The nut of a router's feed screw needs a body that ties it to the carriage. Datum: the screw's axis and the face on which the nut's flange seats.

- Nut: body 29 mm across and 14 long, pointing towards the motor; flange 50 across and 7 thick, with flats 40 apart, one facing the carriage. Four M4 screws on a 39 mm circle at 45° reach 9 mm past the seat.
- The nut must be able to shift 0.5 mm each way before it is tightened, yet never turn.
- Carriage plate: 32 above the axis. Four M5 screws, 38 apart across and 20 along; two 5 mm dowels midway, 38 apart. Their centre lies 16 from the seat, towards the motor.
- Frame plate: 30 below the axis.
- Thrust 210 N either way, or 730 N if the carriage jams and the motor stalls. The motor-side face is also an end stop, against a flat cover 52 across.
- 20 a year.

Thrust acts 32 mm below the carriage plate, so a stalled motor tilts the holder with 730 × 32 = 23 N m. Over screw rows 20 apart that is about 1.2 kN a row, which two M5 threads 10 deep in aluminium can hold.

I mill a block of 7075, 50 wide, 40 long and 57 high. Its underside stays 5 above the frame. Bore, flange seat, ledge and carriage face are cut from one zero, so they stay true to each other.

The bore is 30 for a 29 body: 0.5 a side, so the nut can settle on the screw's line. At the top the block runs 4 mm past the seat as a ledge, 20.5 above the axis. The nut's flat lies 0.5 under it, free to shift but unable to turn round. The ledge also lengthens the carriage face to the full 40. The flat motor-side face needs nothing more to serve as a stop.

The part in build123d (millimetres):

```python
"""Nut holder.

The origin is on the screw's axis at the motor-side face; +y runs away from the motor, with the flange seat at y = 36, and +z points to the carriage.
"""

import math
from build123d import *

EDGE = 0.3  # broken edge
LEAD_IN = 0.5  # chamfer of the bore and the dowel holes
DRILL_POINT = 118
COARSE_PITCH = {4: 0.7, 5: 0.8, 6: 1}
TAP_SINK = 0.5  # a tapped mouth is countersunk this much a side
TAP_ROOM = 3.5  # drilled beyond the thread
DOWEL_D, DOWEL_DEPTH = 5, 8  # H7, for the carriage plate's two dowels ISO 8734
DOWEL_DRILL, REAM_ROOM = 4.8, 1
NUT_D = 30
NUT_FLOAT = 0.5  # a side, in the holder's bore, under its ledge and round the screws: on the router the nut finds the screw's line before it is tightened
FLANGE_FLATS = 40
NUT_PCD = 39
NUT_SCREW = 4
NUT_TAP_DEPTH = 11
HOLDER_WIDTH, HOLDER_LENGTH = 50, 40
HOLDER_TOP, HOLDER_BOTTOM = 32, 25  # from the axis, up to the carriage plate and down to the underside
HOLDER_CORNER = 6
LEDGE = 4  # overhangs the nut's flat and clocks it
CARRIAGE_TAP, CARRIAGE_TAP_DEPTH = 5, 10
CARRIAGE_HOLES = (38, 20)  # the dowels stand midway
HOLDER_SEAT = HOLDER_LENGTH - LEDGE


def rectangle_holes(across, along):
    return [(i * across / 2, j * along / 2) for i, j in ((1, 1), (-1, 1), (-1, -1), (1, -1))]


def circle_holes(pcd):
    """Four places on a bolt circle, at 45 degrees."""
    return rectangle_holes(pcd * math.cos(math.radians(45)), pcd * math.sin(math.radians(45)))


NUT_HOLES = circle_holes(NUT_PCD)
CARRIAGE_DOWELS = [(-CARRIAGE_HOLES[0] / 2, 0), (CARRIAGE_HOLES[0] / 2, 0)]


def point_length(d):
    return d / 2 / math.tan(math.radians(DRILL_POINT / 2))


def tap_drill(size):
    return size - COARSE_PITCH[size]


def front(y):
    """A plane across the axis that looks toward the motor."""
    return Plane((0, y, 0), x_dir=(1, 0, 0), z_dir=(0, -1, 0))


def back(y):
    """A plane across the axis that looks away from the motor."""
    return Plane((0, y, 0), x_dir=(-1, 0, 0), z_dir=(0, 1, 0))


def rims(part, d, axis=Axis.Z):
    """The circular edges of that diameter, in order along the axis."""
    return part.edges().filter_by(GeomType.CIRCLE).filter_by(lambda e: abs(2 * e.radius - d) < 1e-4).sort_by(axis)


def drilled_hole(d, depth, mouth_d, mouth_angle=90):
    """A blind hole under z = 0, with its countersink and the drill's point."""
    sink = (mouth_d - d) / 2 / math.tan(math.radians(mouth_angle / 2))
    with BuildPart() as hole:
        with BuildSketch(Plane.XZ):
            Polygon((0, 0), (0, -depth - point_length(d)), (d / 2, -depth), (d / 2, -sink), (mouth_d / 2, 0), align=None)
        revolve(axis=Axis.Z)
    return hole.part


def tapped_hole(size, depth):
    core = drilled_hole(tap_drill(size), depth + TAP_ROOM, size + 2 * TAP_SINK)
    with BuildPart() as hole:
        add(core)
        Cylinder(size / 2, depth, align=(Align.CENTER, Align.CENTER, Align.MAX))
    return hole.part


def reamed_hole():
    core = drilled_hole(DOWEL_DRILL, DOWEL_DEPTH + REAM_ROOM, DOWEL_D + 2 * LEAD_IN)
    with BuildPart() as hole:
        add(core)
        Cylinder(DOWEL_D / 2, DOWEL_DEPTH, align=(Align.CENTER, Align.CENTER, Align.MAX))
    return hole.part


flange_hole = tapped_hole(NUT_SCREW, NUT_TAP_DEPTH)
carriage_hole = tapped_hole(CARRIAGE_TAP, CARRIAGE_TAP_DEPTH)
dowel_hole = reamed_hole()
with BuildPart() as holder:
    with BuildSketch(back(0)) as outline:
        with Locations((0, (HOLDER_TOP - HOLDER_BOTTOM) / 2)):
            Rectangle(HOLDER_WIDTH, HOLDER_TOP + HOLDER_BOTTOM)
        chamfer(outline.vertices().group_by(Axis.Y)[0], HOLDER_CORNER)
    extrude(amount=HOLDER_LENGTH)
    chamfer(holder.faces().sort_by(Axis.Y)[0].edges(), EDGE)
    with BuildSketch(back(HOLDER_SEAT)):
        with Locations((0, FLANGE_FLATS / 2 + NUT_FLOAT)):
            Rectangle(HOLDER_WIDTH, HOLDER_TOP + HOLDER_BOTTOM, align=(Align.CENTER, Align.MAX))
    extrude(amount=LEDGE, mode=Mode.SUBTRACT)
    with Locations(front(0)):
        Hole(NUT_D / 2)
    chamfer(rims(holder, NUT_D, Axis.Y), LEAD_IN)
    with Locations(back(HOLDER_SEAT)), Locations(*NUT_HOLES):
        add(flange_hole, mode=Mode.SUBTRACT)
    with Locations((0, HOLDER_LENGTH / 2, HOLDER_TOP)):
        with Locations(*rectangle_holes(*CARRIAGE_HOLES)):
            add(carriage_hole, mode=Mode.SUBTRACT)
        with Locations(*CARRIAGE_DOWELS):
            add(dowel_hole, mode=Mode.SUBTRACT)

result = holder.part
```
